- Dust bin of a robot vacuum, lifted out upward. It holds 0.3 litre, about 0.1 kg, without dust falling back down the inlet.
- Datum: the well's shelf for heights, its rear wall for distances forward.
- Well: 154 wide, 145 long, top at +13.5, walls leaning by 1°. The shelf runs to 78; ahead of it the floor is at -35.2.
- Finger scoops in the well's wall: three half-rounds, 28 across at the top and open down to +1.5, one in the middle of the rear and one on each side at 111.5. The cover's hooks hang in them.
- Inlet under the deep part: slot 67 long, from 124.4 to 130, arched to 132 in the middle, sealed by foam at -35.0.
- Outlet: 37 across, centred at 34, sealed by foam at 0.
- Filter frame: sits on a rim 56 × 104 at +6.5 round the outlet; two hooks grip the outlet's lower edge.
- Cover: lies at +13.5; three hooks, 8 wide, at the rear and both sides.
- Washed by hand. 100,000 a year.

The well dictates a stepped tub, deep in front and shallow behind. PP suits it: tough when dropped, washable, and slippery enough that dust slides out. The walls are 1.5 thick and lean with the well at a gap of 0.6, so the bin drops in without jamming.

Dust must not fall back, so a chimney rises from the inlet to 38 above the inner floor. Below its lip the deep part holds about 62 × 149 × 38 mm less the chimney, some 0.31 litre. Air turns over the lip under the cover, 9 mm higher.

Round the outlet a rim carries the filter clear of the shelf, with two ribs under the cloth. The outlet's lower edge is bevelled by 0.9, and the filter's hooks catch there without reaching the foam. Three sloped lugs outside the upper edge hold the cover's hooks. They stand out 0.9, more than the gap, so each sits in one of the well's finger scoops. The bin rests on the shelf, and its deep floor stays 0.2 off the well, so it can't rock on two levels.

The model, in CadQuery:

```python
"""Bin. It is drawn in its place in the robot: z counts from the floor under the robot, with the well's shelf at 58.5, and x points forward from the robot's middle, with the well's rear wall at -92."""

import math
import cadquery as cq

DRAFT = 1.0
RIB_DRAFT = 0.6
RIB = 1.2
INSIDE, OUTSIDE = 0.5, 1.5  # radii of the corners between walls, as shares of the wall
PLAY = 0.2
RECESS_Z = 72
WELL_REAR, WELL_STEP, WELL_FRONT, WELL_W, WELL_CORNER, REAR_CORNER, SHELF_Z = -92, -14, 53, 154, 20, 40, 58.5
BIN_GAP = 0.6
BIN_WALL = 1.5
BIN_Z = 23.5
CHIMNEY_Z = 63
CATCH_W = 8
CATCH_BARB = 1.0
COVER_CATCH_Z = 65.5
FILTER_L = 56
FILTER_W = 104
FILTER_Z = 65
SLOT_REAR = 31
SLOT_SIDE = 39.5
SLOT_FRONT = 41.5
SLOT_Y = 35
MOUTH_WALL = 1.4
FAN_X = -58
EYE_D = 37


def lean(height, angle=DRAFT):
    return abs(height) * math.tan(math.radians(angle))


def drafted(sketch, root, tip, angle=DRAFT):
    """The sketch at the height root, narrowing toward the height tip."""
    plane = cq.Plane(origin=(0, 0, root), xDir=(1, 0, 0), normal=(0, 0, math.copysign(1, tip - root)))
    return cq.Workplane(plane).placeSketch(sketch).extrude(abs(tip - root), taper=angle)


SCOOPS = [((WELL_STEP + WELL_FRONT) / 2, WELL_W / 2, 90), ((WELL_STEP + WELL_FRONT) / 2, -WELL_W / 2, -90), (WELL_REAR, 0, 180)]  # on the well's wall, and the way out


def slot_plan(more):
    """The suction slot: straight at the rear, arched at the front."""
    corners = [(SLOT_REAR, -SLOT_Y), (SLOT_SIDE, -SLOT_Y), (SLOT_FRONT, 0), (SLOT_SIDE, SLOT_Y), (SLOT_REAR, SLOT_Y)]
    plan = (
        cq.Sketch()
        .polygon(corners + corners[:1])
        .reset()
        .vertices("<Y or >Y")
        .fillet(3)
        .reset()
        .vertices(">X")
        .fillet(150)
        .reset()
    )
    return cq.Sketch().face(plan.wires().val().offset2D(more)[0])


def well_plan(rear, more=0):
    return (
        cq.Sketch()
        .push([((rear + WELL_FRONT) / 2, 0)])
        .rect(WELL_FRONT - rear + 2 * more, WELL_W + 2 * more)
        .reset()
        .vertices("<X")
        .fillet((REAR_CORNER if rear == WELL_REAR else WELL_CORNER) + more)
        .reset()
        .vertices(">X")
        .fillet(WELL_CORNER + more)
        .reset()
    )


def stepped_tub(more, top, shelf, bottom, radius, step_radius):
    """The bin's form, deep in front and shallow over the fan, with both floors' edges and the step between them rounded."""
    shallow = drafted(well_plan(WELL_REAR, more), top, shelf).faces("<Z").edges().fillet(radius)
    deep = drafted(well_plan(WELL_STEP, more), top, bottom).faces("<Z").edges().fillet(radius)
    return (
        shallow.union(deep)
        .edges(cq.selectors.NearestToPointSelector((WELL_STEP - more, 0, shelf)))
        .fillet(step_radius)
    )


def filter_plan(more=0):
    return (
        cq.Sketch()
        .push([(FAN_X, 0)])
        .rect(FILTER_L + 2 * more, FILTER_W + 2 * more)
        .reset()
        .vertices()
        .fillet(8 + more)
        .reset()
    )


inside, outside = INSIDE * BIN_WALL, OUTSIDE * BIN_WALL
floor = SHELF_Z + BIN_WALL
tub = stepped_tub(-BIN_GAP, RECESS_Z, SHELF_Z, BIN_Z, outside, inside)
tub = tub.cut(stepped_tub(-BIN_GAP - BIN_WALL, RECESS_Z, floor, BIN_Z + BIN_WALL, inside, outside))
tub = tub.union(drafted(slot_plan(0.1), BIN_Z + BIN_WALL, CHIMNEY_Z, RIB_DRAFT))  # the chimney keeps the dust from falling back
tub = tub.cut(drafted(slot_plan(-MOUTH_WALL), BIN_Z, CHIMNEY_Z, RIB_DRAFT))
tub = tub.union(drafted(filter_plan(), floor, FILTER_Z, RIB_DRAFT))
tub = tub.cut(drafted(filter_plan(-BIN_WALL), FILTER_Z, floor))

lead = 0.9  # the filter's hooks catch in its bevel
eye = (
    cq.Workplane("XZ", origin=(FAN_X, 0, 0))
    .polyline([(0, SHELF_Z), (EYE_D / 2 + lead, SHELF_Z), (EYE_D / 2, SHELF_Z + lead), (EYE_D / 2, floor), (0, floor)])
    .close()
    .revolve(360, (0, 0, 0), (0, 1, 0))
)
tub = tub.cut(eye)

# ribs under the cloth
y0, y1 = EYE_D / 2 + 3, FILTER_W / 2 - 1
more = lean(FILTER_Z - floor, RIB_DRAFT)
ribs = (
    cq.Workplane("XY", origin=(FAN_X, 0, floor))
    .pushPoints([(0, (y0 + y1) / 2), (0, -(y0 + y1) / 2)])
    .rect(RIB + 2 * more, y1 - y0 + 2 * more)
    .extrude(FILTER_Z - floor, taper=RIB_DRAFT)
)
tub = tub.union(ribs)

# lugs for the cover's hooks
tip = CATCH_BARB - PLAY
lug = (
    cq.Workplane("XZ")
    .polyline([(-0.6, RECESS_Z), (tip, RECESS_Z), (tip - 0.06, COVER_CATCH_Z + tip), (-0.6, COVER_CATCH_Z - 0.54)])
    .close()
    .extrude(CATCH_W / 2, both=True)
    .translate((0.1 - BIN_GAP, 0, 0))
)
for x, y, way in SCOOPS:  # one in each finger scoop, on the bin's rim
    tub = tub.union(lug.rotate((0, 0, 0), (0, 0, 1), way).translate((x, y, 0)))

result = tub
```
